A small motor whirls a toy's propeller through two equal reductions. Motor shaft and propeller shaft stand in one line, so the gear between them runs beside both. It turns at about 2,900 rpm, upright, in grease. Heights count from its lower face.

Interfaces:
- A fixed 2 mm steel axle, parallel to that line at 8.5 mm.
- Input: an acetal pinion, 10 teeth, module 0.5, 20°, shift +0.35, from 0 to 3.4 mm high.
- Output: a nylon gear, 24 teeth, module 0.5, shift -0.35, from 8 to 11 mm high. It rises by 0.6 mm when its clutch ratchets.
- A bearing web between them, 4.1 to 5.5 mm high, comes within 4.9 mm of the axle.
- The case leaves 12.1 mm of height, from -0.2 mm, and 7.1 mm of radius.
- Torque: 0.5 mN m, and about 3.5 mN m when the blades are held.
- Quantity: 200,000 a year.

Both shafts are in one line, so both meshes share the 8.5 mm centre distance, which at module 0.5 means 34 teeth a pair. The wheel has 24 teeth and the pinion 10: 2.4 to 1 each time.

The load is tiny, 3.5/2.5 = 1.4 N on a tooth at worst, so speed and noise matter more. Moulded PA6 is quiet against the acetal pinion. It also meets a nylon gear above, which this load allows.

The wheel is 3 mm wide, and the gear rests on its face. The pinion, 6.4 mm over its tips, runs on past the bearing web with 1.7 mm to spare and ends at 11 mm. At rest on the case's floor the gear lies 0.2 mm lower, so when the output gear rises by 0.6 mm, 10.8 - 8.6 = 2.2 mm of tooth stays in mesh. The pinion is shifted out by 0.35 against undercut. The bore has 0.15 mm of play on the axle.

The model, in build123d:

```python
"""Lay gear."""

import math
from build123d import *

MODULE = 0.5
BACKLASH = 0.1
FAN_TEETH = (24, 10)
SHIFT = 0.35
RUN_D = 2.15
SHAFT_CHAMFER = 0.2
LEAD_IN = 0.3
FAN_PINION_Z = 86.5
FAN_GEAR_Z = 94.5
GEAR_WIDTH = 3


def polar(r, angle, about=(0, 0)):
    return about[0] + r * math.cos(math.radians(angle)), about[1] + r * math.sin(math.radians(angle))


def mouth(d, z, way, size=LEAD_IN):
    """The lead-in of a bore along z, at its end that looks up (1) or down (-1)."""
    return Solid.make_cone(d / 2 + size, d / 2 - 0.1, size + 0.1, Plane((0, 0, z), z_dir=(0, 0, -way)))


def flank_points(teeth, module, shift=0):
    """(radius, half angle) along an involute tooth of 20 degrees, from its root to its tip."""
    pressure, pitch = math.radians(20), module * teeth / 2
    base, root, tip = pitch * math.cos(pressure), pitch - module * (1.25 - shift), pitch + module * (1 + shift)
    thick = module * (math.pi / 2 + 2 * shift * math.tan(pressure)) - BACKLASH / 2
    involute = lambda a: math.tan(a) - a
    half = lambda r: math.degrees(thick / 2 / pitch + involute(pressure) - involute(math.acos(min(base / r, 1))))
    radii = [root, base, (base + tip) / 2, tip] if base > root + 0.05 else [root, (root + tip) / 2, tip]
    return [(r, half(r)) for r in radii]


def spur(teeth, shift=0, module=MODULE):
    points, edges = flank_points(teeth, module, shift), []
    for k in range(teeth):
        turn = 360 * k / teeth
        left, right = ([polar(r, turn + way * half) for r, half in points] for way in (-1, 1))
        for side in (left, right):
            edges.append(Edge.make_three_point_arc(*side[-3:]))
            edges += [Edge.make_line(*side[:2])] if len(side) > 3 else []
        edges += [Edge.make_line(left[-1], right[-1]), Edge.make_line(right[0], polar(points[0][0], turn + 360 / teeth - points[0][1]))]
    return Face(Wire(edges))


teeth = FAN_TEETH
shifts = (-SHIFT, SHIFT)
length = FAN_GEAR_Z + GEAR_WIDTH - FAN_PINION_Z
wheel_module = MODULE

with BuildPart() as gear:
    extrude(spur(teeth[0], shifts[0], wheel_module), amount=GEAR_WIDTH, dir=(0, 0, 1))
    extrude(spur(teeth[1], shifts[1]), amount=length, dir=(0, 0, 1))
    Hole(RUN_D / 2)
    add([mouth(RUN_D, 0, -1, SHAFT_CHAMFER), mouth(RUN_D, length, 1, SHAFT_CHAMFER)], mode=Mode.SUBTRACT)

result = gear.part
```
